These wheels carry a tracked robot on the lower run of its tracks. Four are needed a year.

- Track: a 12B roller chain with slats below. Its side plates are 16.1 mm high, and its pins are 22.7 mm long. Tabs stick out sideways to 57 mm overall; their upper faces lie 11.7 mm below the chain's centre line.
- The wheel rolls on the chain and keeps it from wandering sideways. It must not ride on the tabs.
- It turns on two sealed bearings, 12 x 32 x 10 mm, whose outer faces are 35 mm apart, centred on the chain.
- A supporting arm stands 35.5 mm inboard of the chain's middle.
- Load: 4.9 kN in a kerb blow. Speed: 0.54 m/s of chain.
- Grit, water and heat; no lubrication.

The chain's plate edges make an unbroken rail, so the wheel is a spool. Its groove floor, 52 mm across, rolls on the plates, and two rims straddle the chain. The groove is 29 mm wide and leaves 3 mm beside the pins on each side.

The rims are 90 mm across. From the wheel's centre to the tabs are 26 + 8.1 + 11.7 = 45.8 mm, so the rims guide the chain but stay 0.8 mm clear of its tabs.

Steel plates running on the floor in grit ask for a hard-wearing material: C45, turned from bar. A tyre would not last there. Under the groove, 10 mm of steel remain round the bearing seats, which backs the bearings in a blow. Their seats are bored for a light press fit, with a 26 mm shoulder between them.

The rims reach 51 mm overall, out over the tabs, so that a track tipped by a stone is caught after about 3 degrees. Both faces are dished to the bearings' 35 mm, which saves weight and leaves room for washer and nut.

The model, in CadQuery:

```python
"""Road wheel."""

import cadquery as cq

LEAD_IN = 0.5
ROAD_D, ROAD_WIDTH, ROAD_GROOVE, ROAD_DISH = 90, 51, (52, 29), 85  # the groove's floor rolls on the edges of the chain's plates; the rims only guide, 0.8 clear of the tabs
BEARING_D = 32
BEARING_WIDTH = 10
BEARING_SPAN = 35
BEARING_PRESS = 0.01
WHEEL_BORE = 26


def mirrored(*points):
    """A half section above z = 0, with its mirror image below."""
    return [*points, *[(r, -z) for r, z in reversed(points)]]


def bearing_bore():
    """Two 6201 seats with a shoulder between them, from the middle outward; the seats are M7."""
    end, seat = BEARING_SPAN / 2, (BEARING_D - BEARING_PRESS) / 2
    return [(WHEEL_BORE / 2, end - BEARING_WIDTH), (seat, end - BEARING_WIDTH), (seat, end - LEAD_IN), (seat + LEAD_IN, end)]


r, dish, face, groove = ROAD_D / 2, ROAD_DISH / 2, ROAD_WIDTH / 2, ROAD_GROOVE[1] / 2
wheel = (
    cq.Workplane("XZ")
    .polyline(mirrored(*bearing_bore(), (dish - 1, BEARING_SPAN / 2), (dish, face - LEAD_IN), (dish + LEAD_IN, face), (r - 1, face), (r, face - 1),
                       (r, groove + LEAD_IN), (r - LEAD_IN, groove), (ROAD_GROOVE[0] / 2, groove)))
    .close()
    .revolve(360, (0, 0), (0, 1))
)

result = wheel
```
